- Props a turntable's deck where it overhangs the cross beam, before and behind.
- Measured from the turntable's axis and the deck's underside.
- Beam: its vertical face is 80 mm from the axis and reaches 210 down.
- Deck: 30 mm plate above, with a round hole of 420 mm about the axis, so the plate begins 210 from the axis. The bearing's screws stand at 245 from the axis and must be supported.
- In front, a skirt's inner face stands at 275 and reaches 50 below the deck's underside. Behind, there is no skirt within reach.
- One shape should serve both places.
- Load: 17 kN up or down at 245, when the loaded table is tilted.
- 80 a year. Painted, indoors.

The bending is greatest at the beam: 17 kN × 165 mm = 2.8 kN m. So the gusset is deep there and tapers outward. At the beam it is 127 mm deep and 15 thick, which gives 15 × 127² / 6 = 40,300 mm³ and 70 MPa. The deck gives no help there, since its hole reaches 130 mm past the beam's face.

It runs 195 mm from the beam and ends at the skirt's inner face, 50 mm deep, so in front it welds to the skirt over the skirt's full depth below the deck. Behind, the same piece passes 30 mm beyond the screws and simply ends.

The lower edge starts with a 12 mm flat at the beam. This blunt corner gives the weld somewhere to finish, where a sharp point would burn away. It is a flat laser-cut piece of S235, the easiest steel to weld here.

The part in CadQuery (millimetres):

```python
"""Gusset, in side view as it stands in front: x runs rearward from the turntable's axis, y up from the floor. The deck's underside lies at y = 1020."""

import cadquery as cq

DECK_FRONT = -290
DECK_TOP = 1050
DECK_T = 30
SKIRT_H, SKIRT_T = 80, 15
DECK_LOW = DECK_TOP - DECK_T
SKIRT_LOW = DECK_TOP - SKIRT_H
BEAM_Y = 80
BEAM_T = 15
GUSSET_LOW, GUSSET_NOSE = 893, 12  # height of the lower edge at the beam, and length of its flat

front = DECK_FRONT + SKIRT_T
result = (
    cq.Workplane("XY")
    .polyline([
        (-BEAM_Y, GUSSET_LOW),
        (-BEAM_Y, DECK_LOW),
        (front, DECK_LOW),
        (front, SKIRT_LOW),
        (-BEAM_Y - GUSSET_NOSE, GUSSET_LOW),
    ])
    .close()
    .extrude(BEAM_T)
)
```
